- Holds one side of a drone's removable liquid tank on a frame beam 20 mm wide.
- Datum: the beam's top face at a vertical M5 bolt; y runs along the beam, toward the tail.
- The tank's underside is 34 mm up. A plastic lug hangs from it, 12 mm across the beam and 25 mm along it, centred at y = −8 and ending 10.5 mm above the beam.
- A ball-lock pin, 8 mm thick with a 20 mm grip, crosses the lug 21 mm up.
- The tank is dropped in by hand, and must not seat if turned end for end.
- Each lock holds 150 N, upward or sideways.
- Sprayed with pesticide, hosed down.
- Yearly need: 4,000.

This is a block with a pocket, moulded in glass-filled nylon, which doesn't rust and costs little at this volume.

The pocket leaves at least 0.6 mm round the lug, and its mouth flares so that a heavy tank finds its way in. The M5 head sits on the 4 mm floor, 1.5 mm below the lug's end. The sides are 3 mm thick at the pin: 75 N on each gives 75 / (8 × 3) = 3 MPa.

The pocket drains through a 4 mm hole in one side at y = −15, centred 5.8 mm up so that its foot is 0.2 mm below the floor. The bolt's head shuts the hole in the floor, so without the drain pesticide and wash water would stand up to 13 mm deep, as far as the pin hole's lower edge, and the lug could splash them out when the tank is dropped in. The drain is drilled along with the pin hole.

Behind the pocket the block carries on as a tail, 32 mm high. If the tank is turned round, its lug lands on this tail and the tank stays visibly high. The tail is hollow from below to keep the walls even. The pin hole crosses the mould's pull, so it is drilled afterwards, which saves a slide.

The model, in build123d:

```python
"""Tank lock. A lug of the tank drops into its pocket, and a ball-lock pin goes through both. Turned round, the tank stands on its tail."""

from collections import namedtuple
from math import radians, tan
from build123d import *

DRAFT = 1
COVE, RIB_COVE = 1.25, 0.75  # inside corners of mouldings: between walls, and at the roots of ribs and bosses
TANK_LUG, TANK_LUG_Y, TANK_LUG_PLAY = (12, 25, 23.5), -8, 0.5  # off the middle, so that the tank goes in one way only
TANK_LOCK, LOCK_PIN_D, LOCK_PIN_Z = (20, 47, 32), 8, 21
Drilled = namedtuple("Drilled", "at along d depth tap tap_depth ream pitch", defaults=(0, 0, 0, 0))


def lean(depth, angle=DRAFT):
    return abs(depth) * tan(radians(angle))


def four(x, y):
    return [(x, y), (-x, y), (-x, -y), (x, -y)]


def rectangle(w, h, x=0, y=0):
    return [(x + u, y + v) for u, v in four(w / 2, h / 2)]


def prism(outline, start, end, draft=0, r=0, on=Plane.XY, inset=0, end_r=0):
    """The outline, its corners rounded by r, from start to end along the plane's normal; it narrows by the draft, and end_r rounds its end."""
    clockwise = sum((b[0] - a[0]) * (b[1] + a[1]) for a, b in zip(outline, [*outline[1:], outline[0]])) > 0
    with BuildPart() as part:
        with BuildSketch() as sketch:
            Polygon(*(outline[::-1] if clockwise else outline), align=None)
            if inset:
                offset(amount=-inset, kind=Kind.INTERSECTION)
            if r:
                fillet(sketch.vertices(), r)
        extrude(amount=abs(end - start), taper=draft)
        if end_r:
            fillet(part.faces().sort_by(Axis.Z)[-1].edges(), end_r)
        if end < start:
            mirror(about=Plane.XY, mode=Mode.REPLACE)
    return part.part.transform_shape(on.offset(start).reverse_transform)


def turning(profile, on=Plane.XY):
    """The profile of (radius, height), revolved about the plane's normal."""
    with BuildPart() as part:
        with BuildSketch(Plane.XZ):
            Polygon(*profile, align=None)
        revolve(axis=Axis.Z)
    return part.part.transform_shape(on.reverse_transform)


def cone(d, start, end, draft=0, at=(0, 0), on=Plane.XY):
    r = d / 2 - lean(end - start, draft)
    return turning([(0, start), (d / 2, start), (r, end), (0, end)], Plane(on.from_local_coords(at), on.x_dir, on.z_dir))


def pad(*words, **more):
    add(prism(*words, **more))


def pocket(*words, **more):
    add(prism(*words, **more), mode=Mode.SUBTRACT)


def bore(d, start, end, draft=0, at=((0, 0),), on=Plane.XY):
    add([cone(d, start, end, draft, spot, on) for spot in at], mode=Mode.SUBTRACT)


def drill(holes):
    """Drilled holes, with the drill's point and their thread or reamed size."""
    for hole in holes:
        r, wide = (hole.ream or hole.d) / 2, hole.tap / 2
        mouth = [(wide, -1), (wide, hole.tap_depth), (r, hole.tap_depth)] if 0 < hole.tap_depth < hole.depth else [(wide or r, -1)]
        foot = wide if hole.tap_depth >= hole.depth else r
        add(turning([(0, -1), *mouth, (foot, hole.depth), (0, hole.depth + 0.3 * hole.d)], Plane(hole.at, z_dir=hole.along)), mode=Mode.SUBTRACT)


LUG_POCKET, LOCK_TAIL = rectangle(*(size + 2 * TANK_LUG_PLAY + 0.8 for size in TANK_LUG[:2]), 0, TANK_LUG_Y), rectangle(14, 10.5, 0, 13.7)
TANK_LOCK_HOLES = [Drilled((TANK_LOCK[0] / 2, TANK_LUG_Y, LOCK_PIN_Z), (-1, 0, 0), LOCK_PIN_D + 0.2, TANK_LOCK[0] + 1),
                   Drilled((TANK_LOCK[0] / 2, -15, 5.8), (-1, 0, 0), 4, 5)]  # drains the pocket; its foot is just below the floor


def tank_lock_moulding():
    height = TANK_LOCK[2]
    with BuildPart() as part:
        pad(rectangle(*TANK_LOCK[:2], 0, -1.5), 0, height, 0.6, 3)
        pocket(LUG_POCKET, height, 4, 0.6, 1.2, end_r=RIB_COVE)
        pocket(LUG_POCKET, height, height - 3, 28, 2.6, inset=-1.4)
        pocket(LOCK_TAIL, 0, height - 3, DRAFT, 2.5, end_r=COVE)
        bore(5.6, 5, -1, 0.6)
    return part.part


with BuildPart() as part:
    add(tank_lock_moulding())
    drill(TANK_LOCK_HOLES)

result = part.part
```
